Between a piston and the cross bar that moves a gripper's jaws runs a short rod, sliding 3 mm in a bronze bush of 6 mm bore with a 6 × 1.5 mm O-ring. From its lower end, the first 4 mm sit in a 6 mm hole in the piston, where an M3 screw enters 4.8 mm from below and a 4.5 × 1 mm O-ring must stop air leaking past that screw; the upper end, at 18.78 mm, bears on the floor of a slot 3.5 mm wide and 1.3 mm deep in the bar, where an M2 screw enters 3 mm. It pulls 129 N in work and 376 N, 3.7 mm off its axis, in a knock, must be held against turning while either screw is tightened, and works in oil mist; 800 a year.

The seal needs a smooth, rust-free shank, so the rod is turned from 303 stainless and ground centreless to 5.97 mm, which gives 0.03 mm of play in the bush.

Flats 3.47 mm apart over the top 2 mm do two jobs: they key the rod in the bar's slot and take a spanner for the piston screw. Below them the shank tapers at 20° down to 4.97 mm, so the flats and their corners pass through the rod seal without cutting it.

The small O-ring sits in a groove centred 1.8 mm from the lower end, inside the piston's hole. Its floor is 4.5 mm across, round an M3 thread. The knock bends the section at the flats hardest: 376 N × 3.7 mm over a section modulus of about 7.9 mm³ is 176 MPa. The threads are 6.5 mm deep below and 4.3 mm above, so neither screw bottoms.

The model, in CadQuery:

```python
"""Piston rod."""

from math import radians, tan
import cadquery as cq

PITCH = {1.6: 0.35, 2: 0.4, 2.5: 0.45, 3: 0.5, 5: 0.8}
MOUTH = 0.1  # chamfer at the mouth of a hole
LEAD = 0.3  # lead-in of seats and spigots
SEAL_LEAD = 0.5
SEAL_LEAD_ANGLE = 20
SEAL_LEAD_L = SEAL_LEAD / tan(radians(SEAL_LEAD_ANGLE))
FIT = 0.03  # play of running and locating fits
BASE_T = 1.2
BODY_H = 26.5
RING_T = 1
RING_Z = 1.5
PIVOT_Z = 9
LEVER = 8.5  # pivot to drive pin
CLOSED_ANGLE = 3.5  # past parallel
YOKE_SCREW = 2
YOKE_BELOW = 3.3
TANG_W, TANG_L, TANG_SEAT_L = 3.5, 2, 1.3  # the rod's flats key it to the yoke and take a DIN 475 spanner
PISTON_T = 3.8
FOOT_H = 2.7
HUB_H = 6
ROD_D, ROD_SEAT_L = 6, 4
PISTON_SCREW = 3
ROD_LOWER_THREAD_L, ROD_UPPER_THREAD_L = 6.5, 4.3
ROD_END_SEAL_Z = 1.8
PLUG_T = 4.5
PLUG_CUP_L = 2.8
BUMPER_T = 1.5
ROD_END_GROOVE = (4.5, 1.4)
PISTON_H = FOOT_H + PISTON_T + HUB_H
Z_HEAD = BASE_T + BODY_H
Z_PIVOT = Z_HEAD + PIVOT_Z
Z_YOKE = Z_PIVOT - LEVER * tan(radians(CLOSED_ANGLE))
Z_PLUG = BASE_T + RING_Z + RING_T
Z_PLUG_BUMPER = Z_PLUG + PLUG_T - PLUG_CUP_L
Z_PISTON = Z_PLUG_BUMPER + BUMPER_T
Z_BUMPER = Z_PISTON + PISTON_H
Z_ROD = Z_BUMPER - ROD_SEAT_L
ROD_L = round(Z_YOKE - YOKE_BELOW + TANG_SEAT_L - Z_ROD, 2)  # its end bears on the floor of the yoke's slot
SHANK_L = ROD_L - TANG_L


def core_hole(thread, length):
    """Diameter and depth of the drill for a blind thread."""
    return thread - PITCH[thread], length + 2 * PITCH[thread]


def tapped_hole(body, face, thread, length):
    body = body.faces(face).workplane().hole(*core_hole(thread, length))
    return body.faces(face).workplane().cskHole(thread, thread + 2 * MOUTH, 90, length)


def ring_groove(inner_d, outer_d, width, z):
    """Ring groove about Z, centred on height z."""
    return cq.Workplane("XY", origin=(0, 0, z - width / 2)).circle(outer_d / 2).circle(inner_d / 2).extrude(width)


shank = (ROD_D - FIT) / 2
tang = shank - SEAL_LEAD  # passes the rod seal without touching it
rod = (
    cq.Workplane("XZ")
    .polyline([(0, 0), (shank - LEAD, 0), (shank, LEAD), (shank, SHANK_L - SEAL_LEAD_L), (tang, SHANK_L),
               (tang, ROD_L - LEAD), (tang - LEAD, ROD_L), (0, ROD_L)])
    .close()
    .revolve(360, (0, 0, 0), (0, 1, 0))
)
flats = (
    cq.Workplane("XY", origin=(0, 0, SHANK_L))
    .rarray(TANG_W - FIT + ROD_D, 1, 2, 1)
    .rect(ROD_D, ROD_D)
    .extrude(TANG_L)
)
rod = rod.cut(flats)
rod = rod.cut(ring_groove(ROD_END_GROOVE[0], ROD_D, ROD_END_GROOVE[1], ROD_END_SEAL_Z))
rod = tapped_hole(rod, "<Z", PISTON_SCREW, ROD_LOWER_THREAD_L)
rod = tapped_hole(rod, ">Z", YOKE_SCREW, ROD_UPPER_THREAD_L)

result = rod
```
